Two plastic boxes of a busbar enclosure butt together round an opening, and this piece keeps dust and water jets out of the joint. It sits in a groove in one box: a rectangular loop 261 x 108 mm over its outer edge, outer corner radius 7 mm, 4.5 mm wide and 4 mm deep from the joint face. The other box has a ridge 3 mm wide on the same centreline, level with its own joint face, between two channels 1.2 mm wide and 4 mm deep. The faces close fully at the fasteners but may part by 0.5 mm between them. The seal should stay squeezed by 25 to 35% everywhere, and must not hold the boxes apart. Ambient is -25 to 40 °C. We need 18,000 a year, ready to fit, since nothing can be dispensed into the groove.

A soft seal is needed, as the frames bow and the closing force is small. Polyurethane foam at about 30 kPa does this. It is foamed as an endless loop in a grooved plate, so there is no cut joint to leak, and is then bonded in.

Height follows from the two gaps. At 6 mm it stands 2 mm proud: closed faces squeeze it by 2 / 6 = 33%, and faces 0.5 mm apart by 1.5 / 6 = 25%. A 5 mm loop would drop to 10% at the same gap.

The section is 4.2 mm wide, leaving 0.3 mm in the groove for glue. The front edges have a 1.5 mm radius, which gives the foam room to bulge beside the ridge. The back stays flat for bonding.

The part in FreeCAD (millimetres):

```python
"""Flange gasket."""

import FreeCAD as App
import Part
from FreeCAD import Vector

CROWN_R = 1.5
GLUE_ROOM = 0.3  # a gasket is so much narrower than its groove
GASKET, GASKET_R, GASKET_W = (261, 108), 7, 4.5
GASKET_PROUD = 2  # enough to follow the frames where they bow between the fasteners
GASKET_DEEP = 4


def rounded_rectangle(length, width, radius):
    """A face in XY, centred on the origin."""
    x, y = length / 2 - radius, width / 2 - radius
    arcs = [
        Part.makeCircle(radius, Vector(cx, cy, 0), Vector(0, 0, 1), start, start + 90)
        for cx, cy, start in [(x, y, 0), (-x, y, 90), (-x, -y, 180), (x, -y, 270)]
    ]
    edges = []
    for arc, following in zip(arcs, arcs[1:] + arcs[:1]):
        edges += [arc, Part.makeLine(arc.Vertexes[-1].Point, following.Vertexes[0].Point)]
    return Part.Face(Part.Wire(edges))


def gasket_band(width):
    """A band along the middle of a flange's groove."""
    inset = (GASKET_W - width) / 2
    length, height, radius = GASKET[0] - 2 * inset, GASKET[1] - 2 * inset, GASKET_R - inset
    outer = rounded_rectangle(length, height, radius)
    inner = rounded_rectangle(length - 2 * width, height - 2 * width, radius - width)
    return outer.cut(inner)


band = gasket_band(GASKET_W - GLUE_ROOM).Faces[0]
band.translate(Vector(0, 0, -GASKET_DEEP))
gasket = band.extrude(Vector(0, 0, GASKET_DEEP + GASKET_PROUD))
top_edges = [e for e in gasket.Edges if abs(e.CenterOfMass.z - GASKET_PROUD) < 0.01]
gasket = gasket.makeFillet(CROWN_R, top_edges)

result = gasket
Part.show(result)
```
